A cook pushes and turns this part to light a gas burner and set its flame, often with wet or greasy hands.

- Datum: the control panel's surface, z = 0, at the stem's axis.
- Stem: 6 mm with a flat, 4.6 mm across it; it ends at z = 32.5 and the flat is 16 mm long. The flat faces the "off" mark.
- Motion: pushed in 3 mm, turned 210° between firm stops.
- A rubber collar, 27 mm across, surrounds the stem up to z = 12 and must not be touched.
- Dial marks start at radius 24 and must stay visible; the setting must be readable from above.
- The next stems are 63 mm away.
- It must pull off for cleaning without working loose in use. About 80 °C.
- 90,000 a year.

For a bright, cheap part at 90,000 a year I take injection-moulded PC-ABS, which can be chrome plated. It is cored out to a 2 mm wall and a 2.5 mm top, with draft throughout.

The body is 33 mm across and 23 high. Its lower edge rests at z = 12, level with the collar. Pushed in, the skirt passes over the collar with more than 1 mm to spare all round, and the hub stays 2.5 mm above it. A rib on the side, 1.25 mm proud at the lower edge and 1.1 mm at its top, points to the marks and gives grip; it reaches radius 18, short of them.

The hub is 15 mm long. Its first 6 mm seat a bought spring-steel clip that grips the stem, so the knob pulls off but does not creep. The remaining 9 mm fit the D closely and take the torque at the stops, which would strain the thin clip.

The model, in CadQuery:

```python
"""Knob. Here z = 0 is its lower edge, 12 mm above the panel's surface."""

import math
import cadquery as cq

STEM_D = 6
STEM_FLAT = 4.6
KNOB_D = 33
KNOB_H = 23
RIB_OUT = 1.5
KNOB_WALL = 2
KNOB_TOP = 2.5
HUB_WALL = 2
HUB_H = 15
CLIP_T = 0.3
CLIP_H = 6


def level(part, z):
    """The largest flat face at that height."""
    return part.faces("|Z").filter(lambda f: abs(f.Center().z - z) < 0.01).sort(lambda f: f.Area())[-1]


HUB_Z = KNOB_H - KNOB_TOP - HUB_H


def make_knob():
    r = KNOB_D / 2
    knob = cq.Workplane(obj=cq.Solid.makeCone(r + 0.25, r, KNOB_H)).faces(">Z").edges().fillet(0.8)
    # index rib
    rib = cq.Sketch().push([(r + RIB_OUT - 2, 0)]).rect(4, 3.2).reset().vertices().fillet(1)
    knob = knob.union(cq.Workplane("XY").placeSketch(rib).extrude(KNOB_H - 2, taper=1))
    inside = cq.Solid.makeCone(r - KNOB_WALL + 0.25, r - KNOB_WALL, KNOB_H - KNOB_TOP)
    knob = knob.cut(cq.Workplane(obj=inside))
    knob = knob.union(stem_section(CLIP_T + HUB_WALL).extrude(HUB_H, taper=-0.6))
    knob = level(knob, KNOB_H - KNOB_TOP).edges().fillet(0.6)
    for play, depth in ((CLIP_T, CLIP_H), (0.2, HUB_H)):  # the clip's seat, and the D that bears on the stem at the stops
        knob = knob.cut(stem_section(play).extrude(depth, taper=0.55))
    return knob


def stem_section(more=0):
    """The taps' 6 mm D stem."""
    radius = STEM_D / 2 + more
    flat = STEM_FLAT - STEM_D / 2 + more
    half = math.sqrt(radius**2 - flat**2)
    return (
        cq.Workplane("XY", origin=(0, 0, HUB_Z))
        .moveTo(flat, half)
        .threePointArc((-radius, 0), (flat, -half))
        .close()
    )


result = make_knob()
```
